A servo turns this arm, which swings one gripper finger and drives a second, equal arm through teeth. Datum: the servo axis, with x towards the finger pivot.

- Servo horn: a 20 mm disc with four M3 threads on a 14 mm circle, at 45° to x. It must centre the arm. The horn's centre screw has a 5.7 mm head and is fitted last, through the arm.
- Finger pivot at x = 35 mm: 4.15 mm journal between faces 2.7 mm apart.
- Mating gear: module 1.25, 20° pressure angle, 20-tooth pitch circle, axis 25 mm away. Seen from the horn's side, it lies 77° to 160° clockwise from x over the swing. One tooth must be centred at 90°. Backlash of the pair: 0.2 mm.
- Torque: 1 N m at stall, all of which may pass through the teeth. Pull along the arm: up to 245 N.
- Needed: 1,000 a year.

Teeth, horn seat and pivot must agree, so all are milled from 6061-T6 sheet in one set-up.

A seat of 20.1 mm, 0.8 mm deep, centres the arm on the horn's rim; the four screws only clamp and drive. The 21.9 mm root circle leaves 0.9 mm of metal round the seat. An 8 mm bore passes the centre screw's head.

The arm is 2.5 mm thick, which leaves 0.2 mm of end play at the finger pivot and 1.7 mm under the horn screws. Full stall puts 1 / 0.0125 = 80 N on a tooth. That is 80 / (2.5 × 1.25 × 0.32) = 80 MPa at its root, against a yield of about 275 MPa.

Only eight teeth are cut, from 54° to 180°, which covers the swing with about a tooth to spare at each end. Root fillets of 0.55 mm suit a 1 mm cutter. The lever tapers to a 7.5 mm eye.

The model, in CadQuery:

```python
"""Drive gear arm. It lies with the horn's seat upward."""

from math import acos, atan2, cos, degrees, pi, radians, sin, tan
import cadquery as cq

MODULE = 1.25
WHEEL_TEETH = 20
PITCH_R = MODULE * WHEEL_TEETH / 2  # each gear axis stands so far from the middle
CRANK = 35  # from the servo axis to the finger pivot
PIVOT_D = 4.2  # reamed, for the finger pivot's journal
CLEAR_D = 3.2  # ISO 273 fine, M3
PILOT_FIT = 0.1  # round the horn, on the diameter
ARM_T = 2.5
PRESSURE_ANGLE = 20
BACKLASH = 0.2  # of the pair
TIP_R, ROOT_R = PITCH_R + MODULE, PITCH_R - 1.25 * MODULE
INVOLUTE_R = PITCH_R * cos(radians(PRESSURE_ANGLE))
ROOT_FILLET = 0.55
SECTOR_TEETH = 8
TOOTH_STEP = 360 / WHEEL_TEETH
DRIVE_FIRST = -3 * TOOTH_STEP  # from the lever to the first tooth
LEVER_ROOT, LEVER_END = 5.5, 3.75  # half widths, at the axis and at the eye
LEVER_BLEND = 2
HUB_BORE = 8  # passes the horn's centre screw
HORN_SEAT = 0.8  # the horn's rim stands so deep in the drive arm
HORN_D = 20
HORN_CIRCLE = 14


def polar(r, angle):
    return r * cos(radians(angle)), r * sin(radians(angle))


def nearest(body, *points):
    upright = body.edges("|Z")
    return body.newObject(
        [upright.edges(cq.selectors.NearestToPointSelector((*p, ARM_T / 2))).val() for p in points]
    )


HORN_HOLES = [polar(HORN_CIRCLE / 2, 45 + 90 * k) for k in range(4)]


def flank(r):
    """The point of a tooth's involute flank at radius r; the tooth lies along x."""
    involute = lambda a: tan(a) - a
    half = (pi * MODULE - BACKLASH) / 4 / PITCH_R + involute(radians(PRESSURE_ANGLE)) - involute(acos(min(INVOLUTE_R / r, 1)))
    return polar(r, degrees(half))


TOOTH_FOOT = degrees(atan2(flank(ROOT_R)[1], flank(ROOT_R)[0]))  # half the angle that a tooth stands on


def tooth():
    radii = (INVOLUTE_R, (2 * INVOLUTE_R + PITCH_R) / 3, PITCH_R, (PITCH_R + TIP_R) / 2, TIP_R)
    left = [flank(r) for r in radii]
    right = [(x, -y) for x, y in left]
    return (
        cq.Workplane("XY")
        .lineTo(*left[0])
        .threePointArc(left[1], left[2])
        .threePointArc(left[3], left[4])
        .threePointArc((TIP_R, 0), right[4])
        .threePointArc(right[3], right[2])
        .threePointArc(right[1], right[0])
        .close()
        .extrude(ARM_T)
    )


def tooth_angles(first):
    return [first - k * TOOTH_STEP for k in range(SECTOR_TEETH)]


def arm_blank():
    """Hub and lever of both gear arms; the lever lies along x."""
    normal = degrees(acos((LEVER_ROOT - LEVER_END) / CRANK))
    (x0, y0), (x1, y1) = polar(LEVER_ROOT, normal), polar(LEVER_END, normal)
    lever = (
        cq.Workplane("XY")
        .moveTo(CRANK + x1, y1)
        .lineTo(x0, y0)
        .lineTo(x0, -y0)
        .lineTo(CRANK + x1, -y1)
        .threePointArc((CRANK + LEVER_END, 0), (CRANK + x1, y1))
        .close()
        .extrude(ARM_T)
    )
    blank = cq.Workplane("XY").circle(ROOT_R).extrude(ARM_T).union(lever)
    return nearest(blank, (ROOT_R, LEVER_ROOT), (ROOT_R, -LEVER_ROOT)).fillet(LEVER_BLEND)


def arm_body(first):
    body, one = arm_blank(), tooth()
    for angle in tooth_angles(first):
        body = body.union(one.rotate((0, 0, 0), (0, 0, 1), angle))
    feet = [polar(ROOT_R, a + k * TOOTH_FOOT) for a in tooth_angles(first) for k in (-1, 1)]
    return nearest(body, *feet).fillet(ROOT_FILLET)


result = (
    arm_body(DRIVE_FIRST)
    .faces(">Z")
    .workplane(origin=(0, 0, ARM_T))
    .cboreHole(HUB_BORE, HORN_D + PILOT_FIT, HORN_SEAT)
    .pushPoints(HORN_HOLES)
    .hole(CLEAR_D)
    .pushPoints([(CRANK, 0)])
    .hole(PIVOT_D)
)
```
